Four arm clamps of a multirotor are tied together across their tops by this plate, which also carries a power board underneath, inside a closed bay. Taken from the body's centre, each clamp lies on a diagonal, reaches out to 162 mm and 27.8 mm to each side, and has M3 threads at 96, 126 and 156 mm, 24.5 mm to each side, and M4 bolts on its line at 106 and 146 mm; M3 spacers stand at (±80, ±40.2) and (±40.2, ±80), one of them moved to (80, 34.2), and the board hangs from M3 studs at (±29, ±29). Each arm pushes with up to 2.1 kN in the plate's plane, the canopy's centre band comes down to 8 mm above the plate's underside at 108 mm fore and aft and to 2 mm at 136 mm, and the yearly need is 1,200.

Height is short towards the nose and tail: a straight edge at 136 mm would touch the canopy in 2 mm sheet. I draw all four sides in to 108 mm, where 6 mm stay free above the plate, and let only the corners run out to 163 mm over the clamps.

The sheet is 7075-T6, 2 mm thick, since the arms load it in its own plane. Six screws to each clamp spread the 2.1 kN.

A cross-shaped window, 114 mm long and 44 mm wide in each arm, takes out about 45 g. The four inner corners that it leaves carry the board's studs. Outline and window corners are rounded to 6 mm, which a router's cutter leaves without extra work. The plate is drilled and routed from one side, tumbled and anodised.

CAD program (FreeCAD, mm):

```python
"""Upper plate. Its sides are drawn in to clear the canopy's dome."""

import FreeCAD as App
import Part
from FreeCAD import Vector
from math import cos, radians, sin

ARM_ANGLES = (45, 135, 225, 315)
CLEAR = {3: 3.4, 4: 4.5, 5: 5.5}  # clearance holes
PLATE_T = 2
PLATE_CORNER_U = 163
PLATE_R = 6
UPPER_WAIST, UPPER_WAIST_HALF, UPPER_EAR_V = 108, 42, 29
UPPER_WINDOW = (114, 44)  # a cross; the board hangs from the four corners that it leaves
BAY_HALF, BAY_CORNER_U = 66, 71  # opening in the lower plate: the board passes with 10 all round, and a hand reaches its plugs
SPACER_OUT, SPACER_KEY = 14, 6  # one outside each corner of the opening; the first is shifted, so that hatch and controller go in one way only
CLAMP_SCREW_U = (96, 156)
CLAMP_SCREW_V = 24.5
CROSS_BOLT_U, TOP_SCREW_U = (106, 146), 126
POST_AT = 29


def polar(radius, angle, origin=(0, 0)):
    return origin[0] + radius * cos(radians(angle)), origin[1] + radius * sin(radians(angle))


def on_arms(points):
    """Plan places of (along, across) points on all four arms."""
    return [polar(v, angle + 90, polar(u, angle)) for angle in ARM_ANGLES for u, v in points]


def quartered(points):
    """Points mirrored into all four quadrants."""
    return [(sx * x, sy * y) for x, y in points for sx in (1, -1) for sy in (1, -1)]


def cut_square(half, corner_u):
    """Corners of a square whose own corners are cut off square to the arms."""
    short = corner_u / cos(radians(45)) - half
    return [polar(b, turn + 90, polar(a, turn)) for turn in (0, 90, 180, 270) for a, b in ((half, short), (short, half))]


CLAMP_SCREWS = [(u, side * CLAMP_SCREW_V) for u in CLAMP_SCREW_U for side in (1, -1)]
TOP_SCREWS = CLAMP_SCREWS + [(TOP_SCREW_U, side * CLAMP_SCREW_V) for side in (1, -1)]
CROSS_BOLTS = [(u, 0) for u in CROSS_BOLT_U]
SPACERS = [(x, y - SPACER_KEY * (k == 0)) for k, (x, y) in enumerate(cut_square(BAY_HALF + SPACER_OUT, BAY_CORNER_U + SPACER_OUT))]
POSTS = quartered([(POST_AT, POST_AT)])


def rounded(solid, radius):
    """The solid with its upright edges filleted."""
    return solid.makeFillet(radius, [e for e in solid.Edges if e.BoundBox.ZLength > PLATE_T / 2])


def holes(points, diameter):
    return [Part.makeCylinder(diameter / 2, PLATE_T + 2, Vector(x, y, -1)) for x, y in points]


waist = [polar(side * UPPER_WAIST_HALF, 45, polar(UPPER_WAIST, -45)) for side in (-1, 1)]
corners = on_arms([*waist, (PLATE_CORNER_U - 14, -UPPER_EAR_V - 6), (PLATE_CORNER_U, -UPPER_EAR_V), (PLATE_CORNER_U, UPPER_EAR_V),
                   (PLATE_CORNER_U - 14, UPPER_EAR_V + 6)])
outline = Part.makePolygon([Vector(x, y, 0) for x, y in corners + corners[:1]])
plate = rounded(Part.Face(outline).extrude(Vector(0, 0, PLATE_T)), PLATE_R)

bars = [Part.makeBox(x, y, PLATE_T + 2, Vector(-x / 2, -y / 2, -1)) for x, y in (UPPER_WINDOW, UPPER_WINDOW[::-1])]
window = rounded(bars[0].fuse(bars[1]).removeSplitter(), PLATE_R)

plate = plate.cut(window)
plate = plate.cut(holes(on_arms(TOP_SCREWS) + SPACERS + POSTS, CLEAR[3]))
plate = plate.cut(holes(on_arms(CROSS_BOLTS), CLEAR[4]))

result = plate
Part.show(result)
```
